The main belt of a positioning axis, an AT5 belt 16 mm wide, must advance 80 mm for each turn of this pulley, and without lost motion when the drive reverses. It sits on a 12.007 mm shaft with a key 4 mm wide and 12 mm long, whose top stands 1.5 mm above the shaft. Two flanges clamp its end faces, 17 mm apart. The shaft delivers up to 3.4 N m at 1,500 rpm, and the belt pulls with 810 N. We build 1,000 axes a year with one pulley each.

Eighty millimetres per turn at 5 mm pitch means 16 teeth. Lost motion comes from the gap between tooth and groove, so I use toothed bar with zero-gap grooves, only 0.02 mm wider than the belt's tooth. The bar is turned to length, bored and broached.

The key can add lost motion of its own. A 4 mm key to h9 may measure 3.97 mm, and a keyway 4.00 mm wide would leave it 0.03 mm, which at a radius of 6.6 mm becomes 0.06 mm at the belt. So the keyway is cut to P9, 3.958 to 3.988 mm, and the pulley is pressed on over the key. The thinnest key would still have 0.018 mm of play in the widest keyway, so a key that slides in freely is swapped for a fuller one; any key over 3.988 mm is tight.

The key's seat in the shaft is drawn 4.00 mm wide too. There the 0.03 mm lies at a radius of only 4.6 mm and would give 0.08 mm at the belt, so I ask the shaft's designer for the same P9, 3.958 to 3.988 mm.

Aluminium has to bear the key. The key has 8 mm of straight flank and 1.5 mm of height in the hub: 3,400 / 6 / (8 × 1.5) gives 47 MPa, which 6061-T6 stands. The keyway lies under a tooth, where the wall is 4.3 mm at the tooth's middle. But the keyway is wider than the tooth, and from its corners to the grooves on either side only 2.9 mm is left. The key's 567 N over 2.9 × 8 mm gives 24 MPa, which the alloy stands too.

The bore is 12.03 mm, a close slip fit, since the clamped flanges hold the pulley endwise and the key turns it. A 0.5 mm lead-in at both ends helps it onto the shaft.

The part in CadQuery (millimetres):

```python
"""Drive pulley."""

import math
import cadquery as cq

EDGE = 0.5  # chamfer of the bore's lead-ins
SHAFT_D = 12
KEYWAY_W = 3.973  # P9 for the 4 mm key, cut to the middle of its limits
KEY_HUB = 1.8
DRIVE_BORE = SHAFT_D + 0.03
AT5 = dict(pitch=5, line=0.61, wide=16, groove=(1.2, 3.64, 2.52))
MAIN_W = AT5["wide"] + 1
TIP_R = 0.3
MAIN_TEETH = 16


def pitch_radius(belt, teeth):
    return teeth * belt["pitch"] / (2 * math.pi)


def rim_radius(belt, teeth):
    return round(pitch_radius(belt, teeth) - belt["line"], 2)


def toothed_bar(belt, teeth, long):
    """Toothed bar, which is sold with its grooves cut to size, with a tooth on +x."""
    rim = rim_radius(belt, teeth)
    high, root, tip = belt["groove"]
    groove = (
        cq.Workplane("XY")
        .polyline([(-high, -tip / 2), (0, -root / 2), (0.1, -root / 2), (0.1, root / 2), (0, root / 2), (-high, tip / 2)])
        .close()
        .extrude(long)
        .val()
    )
    grooves = cq.Workplane("XY").polarArray(rim, 180 / teeth, 360, teeth).eachpoint(lambda loc: groove.moved(loc))
    return (
        cq.Workplane("XY")
        .circle(rim)
        .extrude(long)
        .cut(grooves)
        .edges("|Z")
        .filter(lambda e: abs(math.hypot(e.Center().x, e.Center().y) - rim) < 0.001 and abs(e.Center().y) > 0.001)
        .fillet(TIP_R)
    )


belt = AT5
teeth = MAIN_TEETH
long = MAIN_W
bore = DRIVE_BORE
shaft = SHAFT_D

keyway = cq.Workplane("XY").box(shaft / 2 + KEY_HUB, KEYWAY_W, long, centered=(False, True, False))

pulley = (
    toothed_bar(belt, teeth, long)
    .cut(cq.Workplane("XY").circle(bore / 2).extrude(long))
    .edges("%CIRCLE")
    .filter(lambda e: abs(e.radius() - bore / 2) < 0.001)
    .chamfer(EDGE)
    .cut(keyway)
)

result = pulley
```
